The last segment of a prosthetic finger. It curls 95° in a fist and swings back 25° on its joint when knocked, and it carries a soft pad.

Datum: its joint's axis, x along the tip, z toward the nail, mm.

- 3 mm pins, fixed in this part, at (0, 0) and (4.8, −3.8); stems headed to 2.3.
- On the first, a link 5.8 wide, eye radius 2.7, with a round nose reaching x = 3.1 and a crown 8.9 above the axis.
- On the second, a bar 4 thick, eye radius 2.4. Its body leaves the pin backward, 28° downward, when straight, and forward, 52° downward, in a fist; its pull points 11° and 69° downward.
- The finger's shell ends at x = −7.1. The heel turns inside it, in a socket round the joint's axis: radius 10.6 up to 2.6 from the middle, 9.4 at 5, 8.15 at 7 and 7.5 at 8.2.
- The pad fills the palm side ahead of a line from (10.8, −5) to (13.4, 2). Its rib follows an arc through (15, 2.45), (20.5, 2.75) and (26.5, 1.15): 2.4 wide, 2.4 high, with a barb 3.8 wide.

Load: 10 N at (27, −3.8), and 85 N from the bar, 130 in a knock. The tip may reach x = 40. Make 100 a year.

With slots that cross and an undercut groove, a hundred a year don't pay for an injection mould, so this is a PLA print. It lies on its back, so layers run along the tip and the slots stand upright without support. The back itself needs support beneath it, since it is rounded and rises over 9 mm off the bed toward the end.

The heel is the working end. It is 18 mm wide, to leave cheeks for both pins outside a notch of 6.4 for the link and a slot of 4.6 for the bar, each with 0.3 a side. The bar turns by 100° on its pin between straight and fist, so the slot is open below and its front wall leans 30° to clear the bar at the end of the curl. Under the nail side a hollow lets the link's nose pass when the tip is knocked back.

The rest tapers to a rounded end at x = 35.5. Its palm side is cut away along the pad's seam, with an undercut groove: a 2.5 neck and 4.2 of room for the barb, so the pad presses in and stays without glue. Both pin holes end in a shoulder and a 1.7 throat, which hold the headed pins.

The part in FreeCAD (millimetres):

```python
"""Fingertip."""

import math

import FreeCAD as App
import Part
from FreeCAD import Vector

MOUTH, THROAT, THROAT_LAND = 2.4, 1.7, 0.3
DRILL_POINT = 118  # shoulder and mouth are the cones that the drills leave
EYE = 2.7
BAR_EYE = 2.4
GAP = 0.3  # beside a moving member
SEAM = 0.1  # between faces that stop each other
PIN_KINDS = {"Link pin": (3, 9.5), "Long pin": (3, 12)}  # diameter and length of the shank
PIN_E = (71.6, -7.9)  # distal link and tip
PIN_F = (74.1, -13.5)  # tip and bar
PINS = {"E": (PIN_E, "Long pin", 6), "F": (PIN_F, "Link pin", 4.7)}
LINK_GIVE, BACK_BEND = 8.5, 16  # a blow under the pad turns the distal link down by the one, and the bar swings the tip back by the other
RIB_RADIUS = 0.22
BAR_THICK = 4
BAR_SLOT = BAR_THICK + 2 * GAP  # in base and tip
TIP_DROOP = 28
CROWN = 9.25  # the back of the tip
TIP = [(-6.5, 8.7, -6.2, -1, 1.6, CROWN), (-5.4, 9, -8.4, -1.6, 1.6, CROWN), (-2.8, 9.1, -9.9, -2.3, 1.8, CROWN), (4.2, 8.4, -8.4, -1.3, 2.8, CROWN),
       (9, 7.6, -4.3, 0.6, 2.2, CROWN), (14, 6.8, -2.1, 1.8, 2, CROWN), (18.5, 6.2, -2.1, 2.2, 2, 9.2), (20.5, 5.9, -2.5, 2.1, 2, 8.3), (27, 5.5, -3.8, 0.7, 2, 5),
       (31, 4.9, -2.9, -0.3, 2, 2.7), (34, 3.3, -1.6, -0.6, 2, 0.9), (35.5, 1.2, -1.1, -0.6, 2, -0.1)]
TIP_FULLNESS = 1.7  # above the widest line
TIP_EDGE = 1.2
LINK_WIDTH, LINK_NOSE = 5.8, 3.1
LINK_CROWN = 8.9
LINK_CAMBER = 1.7
PAD_ROOT = [(10.8, -5), (13.4, 2)]
PAD_SEAM = [PAD_ROOT[1], (16, 2.7), (21, 2.7), (27, 1), (31, -0.3), (33.3, -1.1), (34.8, -2.2)]
CLIP_PATH = [(15, 2.45), (20.5, 2.75), (26.5, 1.15)]
CLIP_SOCKET = [(1.25, -0.6), (1.25, 1.05), (2.1, 1.15), (2.1, 1.7), (1.2, 2.6)]
HEEL_SLOT = 30  # the front of the bar's slot leans by this angle, for the bar in a fist
HEEL_RIBS = (8.9, 11)  # from, to: across the heel, between the bar's slot and the pad

ORIGIN = Vector(0, 0, 0)
Y_AXIS = Vector(0, 1, 0)


def polar(radius, angle, centre=(0, 0)):
    return centre[0] + radius * math.cos(math.radians(angle)), centre[1] + radius * math.sin(math.radians(angle))


def turned(point, angle, centre=(0, 0)):
    """The point, turned upward about the centre."""
    x, z = point[0] - centre[0], point[1] - centre[1]
    return polar(math.hypot(x, z), math.degrees(math.atan2(z, x)) + angle, centre)


def in_tip(point):
    return turned((point[0] - PIN_E[0], point[1] - PIN_E[1]), TIP_DROOP)


def spot(point, y=0):
    return Vector(point[0], y, point[1])


BAR_PIN = in_tip(PIN_F)


def polygon_face(points):
    return Part.Face(Part.makePolygon(points + points[:1]))


def prism(points, width):
    """A side profile, drawn across the finger."""
    return polygon_face([spot(point, -width / 2) for point in points]).extrude(Vector(0, width, 0))


def disc(centre, radius, width):
    cylinder = Part.makeCylinder(radius, width, spot(centre, -width / 2), Y_AXIS)
    return cylinder.rotated(spot(centre), Y_AXIS, 90)  # the cylinder's seam line goes to the underside


def mirrored(side):
    """Half a section, and its other half across the first coordinate's zero."""
    return [*side, *[(-u, v) for u, v in side[::-1]]]


def oval_point(angle, half, high, fullness):
    c, s = (round(f(math.radians(angle)), 9) for f in (math.cos, math.sin))
    return half * math.copysign(abs(c) ** (2 / fullness), c), high * math.copysign(abs(s) ** (2 / fullness), s)


def even(rows, count):
    """Rows at even steps, on curves that pass through the given ones and never overshoot them."""
    steps = [math.dist(a[:3], b[:3]) for a, b in zip(rows, rows[1:])]
    rates = [[(v - u) / h for u, v in zip(a, b)] for a, b, h in zip(rows, rows[1:], steps)]
    slopes = [rates[0], *([2 * p * q / (p + q) if p * q > 0 else 0 for p, q in zip(a, b)] for a, b in zip(rates, rates[1:])), rates[-1]]
    starts = [sum(steps[:i]) for i in range(len(steps) + 1)]
    for i in range(count):
        run = i * starts[-1] / (count - 1)
        k = max(j for j in range(len(steps)) if starts[j] <= run)
        t, h = (run - starts[k]) / steps[k], steps[k]
        yield [(1 + 2 * t) * (1 - t) ** 2 * a + t * (1 - t) ** 2 * h * p + t * t * (3 - 2 * t) * b + t * t * (t - 1) * h * q
               for a, b, p, q in zip(rows[k], rows[k + 1], slopes[k], slopes[k + 1])]


def tip_skin():
    """The skin of tip and pad."""
    wires = []
    for x, half, under, mid, below, crown in even(TIP, 30):
        points = [oval_point(angle, half, *((crown - mid, TIP_FULLNESS) if 0 < angle < 180 else (mid - under, below))) for angle in range(-90, 270, 18)]
        curve = Part.BSplineCurve()
        curve.interpolate(Points=[Vector(x, y, z + mid) for y, z in points], PeriodicFlag=True,
                          Parameters=[float(i) for i in range(len(points) + 1)])
        wires.append(Part.Wire([curve.toShape()]))
    skin = Part.makeLoft(wires, True, False, False, 8)
    return skin.makeFillet(TIP_EDGE, [e for e in skin.Edges if e.CenterOfMass.x < TIP[0][0] + 0.01])


def cone(large, small):
    """The depth of a drill's point between two diameters."""
    return (large - small) / 2 / math.tan(math.radians(DRILL_POINT / 2))


def mouth_depth(diameter):
    """From a pin's shoulder out to where the mouth has its full size."""
    return cone(diameter, THROAT) + THROAT_LAND + cone(MOUTH, THROAT)


def pin_hole(diameter):
    """Through both cheeks: bore, shoulder, throat and mouth."""
    throat = -cone(diameter, THROAT)
    points = [(0, 25), (0, -10), (MOUTH / 2, -10), (MOUTH / 2, -mouth_depth(diameter)), (THROAT / 2, throat - THROAT_LAND), (THROAT / 2, throat),
              (diameter / 2, 0), (diameter / 2, 25)]
    return polygon_face([Vector(x, y, 0) for x, y in points]).revolve(ORIGIN, Y_AXIS, 360)


def link_plan(play, back):
    """The distal link from above, with its round nose."""
    half = LINK_WIDTH / 2 + play
    front = LINK_NOSE + play
    nose = Part.Arc(Vector(front - half, -half, -15), Vector(front, 0, -15), Vector(front - half, half, -15))
    sides = Part.makePolygon([Vector(front - half, half, -15), Vector(back - play, half, -15),
                              Vector(back - play, -half, -15), Vector(front - half, -half, -15)])
    return Part.Face(Part.Wire([nose.toShape()] + sides.Edges)).extrude(Vector(0, 0, 30))


def link_section(play, floor):
    """Across the link at pin E: from its crowned back to that height."""
    half, crown = LINK_WIDTH / 2 + SEAM + play, LINK_CROWN + play
    left = Vector(0, -half, crown - LINK_CAMBER - play)
    right = Vector(0, half, crown - LINK_CAMBER - play)
    back = Part.Arc(left, Vector(0, 0, crown), right)
    sides = Part.makePolygon([right, Vector(0, half, floor), Vector(0, -half, floor), left])
    return Part.Face(Part.Wire([back.toShape()] + sides.Edges))


def nose_room():
    """What the link's nose sweeps under the tip's back in the back bend."""
    sweep = link_section(GAP, 0).rotated(ORIGIN, Y_AXIS, -10).revolve(ORIGIN, Y_AXIS, 120)
    return sweep.common(link_plan(GAP, -15).rotated(ORIGIN, Y_AXIS, LINK_GIVE + BACK_BEND))


def clip(section, run_out=0):
    """The pad's rib, or its socket."""
    (start, a), middle, (end, b) = CLIP_PATH
    first = spot((start - run_out, a))
    path = Part.Arc(first, spot(middle), spot((end + run_out, b))).toShape()
    circle = path.Curve
    up = (first - circle.Center).normalize()
    face = polygon_face([first + Vector(0, u, 0) + up * v for u, v in mirrored(section)])
    return face.revolve(circle.Center, circle.Axis, math.degrees(path.LastParameter - path.FirstParameter))


def pad_room():
    seam = Part.BSplineCurve()
    seam.interpolate(Points=[spot(point) for point in PAD_SEAM])
    root = Part.makePolygon([spot(point) for point in (PAD_SEAM[-1], (PAD_SEAM[-1][0], PAD_ROOT[0][1]), *PAD_ROOT)])
    face = Part.Face(Part.Wire([seam.toShape()] + root.Edges))
    return face.extrude(Vector(0, 12, 0)).fuse(face.extrude(Vector(0, -12, 0))).removeSplitter()


def tip_blank(slot):
    tip = tip_skin().cut(pad_room())
    tip = tip.cut(link_plan(GAP, -15)).cut(nose_room())
    tip = tip.cut(disc((0, 0), EYE + GAP, LINK_WIDTH + 2 * GAP)).removeSplitter()
    reach = BAR_EYE + GAP
    front = polar(reach, HEEL_SLOT, BAR_PIN)
    tip = tip.cut(disc(BAR_PIN, reach, slot))
    tip = tip.cut(prism([(0, 0), polar(reach, 70, BAR_PIN), front, polar(10, HEEL_SLOT - 90, front), (0, -12)], slot))
    for x, _, under, *_ in even(TIP, 66):
        if HEEL_RIBS[0] < x < HEEL_RIBS[1]:
            tip = tip.cut(disc((x, under), RIB_RADIUS, 8))
    return tip.cut(clip(CLIP_SOCKET, SEAM)).removeSplitter()


result = tip_blank(BAR_SLOT)
for centre, kind, shoulder in PINS.values():
    result = result.cut(pin_hole(PIN_KINDS[kind][0]).translated(spot(in_tip(centre), -shoulder)))

Part.show(result)
```
